Two guides hold a removable filter panel against a polyethylene partition in a water-filled bin; please design one that serves both sides.

Take the partition's front face and the centreline as datum. The panel is 2.3 mm sheet, 404 wide and 610 high, and is lowered by hand from above. Each edge therefore lies 202 from the centreline and wants 2 to 3 mm of side play. The panel's lower corners are tapered, 15 wide and 40 high, and its top edge is bent 22 forward. In front of the panel sits a pad 370 wide and 24 thick, which must pass between the guides. The partition is 610 high and solid from 180 outward, except that its lower corners are cut off by 45 x 45 to let water through. The bin's side stands at 225.

The load is only the push of slowly moving water and a careless hand. Grit, oil and salt water are normal. 40 a year.

The guide has to join a polyethylene partition, so it is HDPE and is welded on. Sawn bar of 30 x 15 mm with one routed rebate gives the whole shape.

The rebate is 15 mm wide and 6 mm deep, and faces the partition, which forms the groove's other wall. The 2.3 mm sheet has 3.7 mm to spare there, so grit doesn't jam it. With the guide's inner edge 189.5 mm from the centreline, the panel has 2.5 mm of side play and is held over 12.5 mm. The pad, 185 mm to its edge, passes with 4.5 mm to spare. The remaining 15 mm of width is the welding face. Its outer edge, which takes the bead, is 5.5 mm from the bin's side, too near for a welding nozzle, so both guides are welded to the partition before that goes into the bin.

Both ends are cut at 60 degrees, so that the 9 mm lip stands higher than the welded face and steers the sheet toward the partition. Since the ends match, the same piece turned over fits the other side. Sideways, the panel's own tapered corners lead it in.

The guide is 480 mm long at half its thickness, and its middle sits 315 mm above the partition's foot. The welded face then runs from 88 to 542 mm, clear of the cut corners, and the lip ends at 568 mm, 40 mm under the panel's bent edge.

The part in CadQuery (millimetres):

```python
"""Filter guide. The panel's edge slides between its rebate and the partition, led in by the slanted end.

x = 0 is the guide's inner edge, 189.5 from the centreline, and x points outward; y = 0 is the partition's front face, and y points into it; z = 0 is the guide's middle."""

from math import radians, tan
import cadquery as cq

RUNNER_W = 30
RUNNER_T = 15
RUNNER_L = 480
RUNNER_LEAD = 60
REBATE = (15, 6)


def slope(angle):
    return tan(radians(angle))


rise = RUNNER_T / 2 * slope(RUNNER_LEAD)
runner = (
    cq.Workplane("YZ")
    .polyline([
        (0, rise - RUNNER_L / 2),
        (0, RUNNER_L / 2 - rise),
        (-RUNNER_T, RUNNER_L / 2 + rise),
        (-RUNNER_T, -RUNNER_L / 2 - rise),
    ])
    .close()
    .extrude(RUNNER_W)
    .cut(
        cq.Workplane("XY", origin=(0, -REBATE[1], 0))
        .box(*REBATE, 2 * RUNNER_L, centered=(False, False, True))
    )
)

result = runner
```
